- Carries flux and torque in a two-pole induction motor: 2,880 rpm, 12.8 N m rated, 29 N m peak.
- Stator: bore Ø84 mm, 130 mm long, 24 slots. The air gap is 0.4 mm all round, and both parts end level.
- Shaft: magnetic steel, seat Ø38.06 mm, with a Ø42 mm collar against the pump end. The fit alone passes the torque.
- Cage: molten aluminium is cast through this part to form the rotor's bars. They need about 1,200 mm² of section in all.
- Flux: 7.8 mWb a pole.
- The motor should start without sticking and run without magnetic hum.
- Yearly number: 3,000.

What matters here is a true 0.4 mm air gap and iron enough for the flux. The core is stamped from electrical steel sheet, from the discs that fall out of the stator's bore. An oxide coat bears the heat of the cast aluminium. Bore and outside are ground only after casting, the outside on the shaft's own centres, so the gap runs true.

- **Slots:** 20, of 60 mm² each. Against 24 stator slots, the teeth never all line up. They also twist by 15°, one stator slot, over the length, which evens out the pull.
- **Bridge:** 0.8 mm of steel closes each slot outside and keeps the melt in.
- **Teeth:** the slots widen outward from 2.6 to 5.6 mm, which leaves teeth about 6 mm wide.
- **Centre:** only 6.7 mm of sheet remains inside the slots, so the shaft shares the flux: 7.8 mWb / (51.4 × 130 mm) is 1.2 T.

The model, in build123d:

```python
"""Rotor core."""

from build123d import *

CORE_L = 130
CORE_BORE = 84
AIR_GAP = 0.4
SLOTS = 24
SLOT_ANGLE = 360 / SLOTS
BARS, BAR_FROM, BAR_TO, BAR_NARROW, BAR_WIDE = 20, 27, 38, 2.6, 5.6
SKEW = SLOT_ANGLE
ROTOR_BORE = 38


def across(x):
    """The plane square to the shaft at x."""
    return Plane.YZ.offset(x)


def bar_section():
    narrow, wide = BAR_NARROW / 2, BAR_WIDE / 2
    with BuildSketch() as bar:
        with BuildLine():
            Line((BAR_FROM, -narrow), (BAR_TO, -wide))
            ThreePointArc((BAR_TO, -wide), (BAR_TO + wide, 0), (BAR_TO, wide))
            Line((BAR_TO, wide), (BAR_FROM, narrow))
            ThreePointArc((BAR_FROM, narrow), (BAR_FROM - narrow, 0), (BAR_FROM, -narrow))
        make_face()
    return bar.sketch


def skewed_bars():
    """The rotor's slots, which twist by one stator slot against noise and cogging."""
    bar = Solid.extrude_linear_with_rotation((across(0) * bar_section()).face(), (0, 0, 0), (CORE_L, 0, 0), SKEW)
    return [bar.rotate(Axis.X, 360 * k / BARS) for k in range(BARS)]


stock = 0

with BuildPart() as core:
    with BuildSketch(across(0)):
        Circle(CORE_BORE / 2 - AIR_GAP + stock)
        Circle(ROTOR_BORE / 2 - stock, mode=Mode.SUBTRACT)
    extrude(amount=CORE_L)
    add(skewed_bars(), mode=Mode.SUBTRACT)

result = core.part
```
